Please design the soft working surface of a floor robot's brush roller. It must lift crumbs, dust and hair from hard floors and rugs, and throw them into the suction mouth above.

It sits on a hard ABS tube, 166 mm long, whose outside tapers from 23.5 mm at the idle end to 20.5 mm at the driven end. The floor lies 19 mm below the roller's axis. The housing round it has an inside radius of 20.5 mm. Both ends of the surface should finish flush with the tube.

The roller turns at up to 1,380 rpm. Torque is 45 N mm rated and 140 N mm when it jams, and the surface must not slip on the tube. It meets grit and damp floors daily. Volume: 300,000 a year.

Rubber fins suit both floors and are easier to free of hair than bristles. I mould the sleeve directly over the ABS tube, in a TPE grade made to bond to ABS. That grips along the whole 166 mm, so even 140 N mm causes hardly any shear, and no glue is needed.

There are eight fins. Their tips reach a radius of 19 mm, so they just touch the floor and keep 1.5 mm from the housing. Each fin is 5.8 mm high and thins from about 2.3 mm at the root to 1.3 mm at the tip, so it bends almost evenly over its inner two thirds, instead of mostly at the root.

Straight fins would slap the floor eight times a turn. These twist by 60 degrees along the roller. As they are 45 degrees apart, one is always touching somewhere, and the load varies less. A two-part mould won't do: fins at 45 degrees to its opening would be trapped by nearly 4 mm, and could tear. The mould needs eight slides, one for each gap, which meet along the fins' tips. The twist then leaves undercuts of only about 0.3 mm at the ends, and the material is soft enough to be stripped over those. Between the fins the skin is at least 1.3 mm thick.

The part in FreeCAD (millimetres):

```python
"""Roller sleeve, standing on end: its axis is z, the origin is halfway along it, and the driven end is up."""

import math
import FreeCAD as App
import Part
from FreeCAD import Vector

ROLLER_D = 38
ROLLER_HALF = 83
FINS = 8
FIN_TWIST = 60


def polar(r, angle):
    return Vector(r * math.cos(math.radians(angle)), r * math.sin(math.radians(angle)), 0)


CORE_D = 22


def make_roller_sleeve():
    r, h = CORE_D / 2, ROLLER_HALF
    star = []
    for k in range(FINS):
        angle = 360 * k / FINS
        star += [
            polar(r + 2.2, angle - 5),
            polar(ROLLER_D / 2, angle - 2),
            polar(ROLLER_D / 2, angle + 2),
            polar(r + 2.2, angle + 5),
            polar(r + 2.2, 360 * (k + 0.5) / FINS),
        ]

    # The helix turns the star as it is swept up the axis
    spine = Part.Wire([Part.makeLine(Vector(0, 0, 0), Vector(0, 0, 2 * h))])
    helix = Part.Wire(Part.makeHelix(2 * h * 360 / FIN_TWIST, 2 * h, 1).Edges)
    sweep = Part.BRepOffsetAPI.MakePipeShell(spine)
    sweep.setAuxiliarySpine(helix, True, 0)
    sweep.add(Part.makePolygon(star + star[:1]))
    sweep.build()
    sweep.makeSolid()
    sleeve = sweep.shape().translated(Vector(0, 0, -h))

    bore = Part.makeCone(r + 0.75, r - 0.75, 2 * h, Vector(0, 0, -h))
    return sleeve.cut(bore)


result = make_roller_sleeve()
Part.show(result)
```
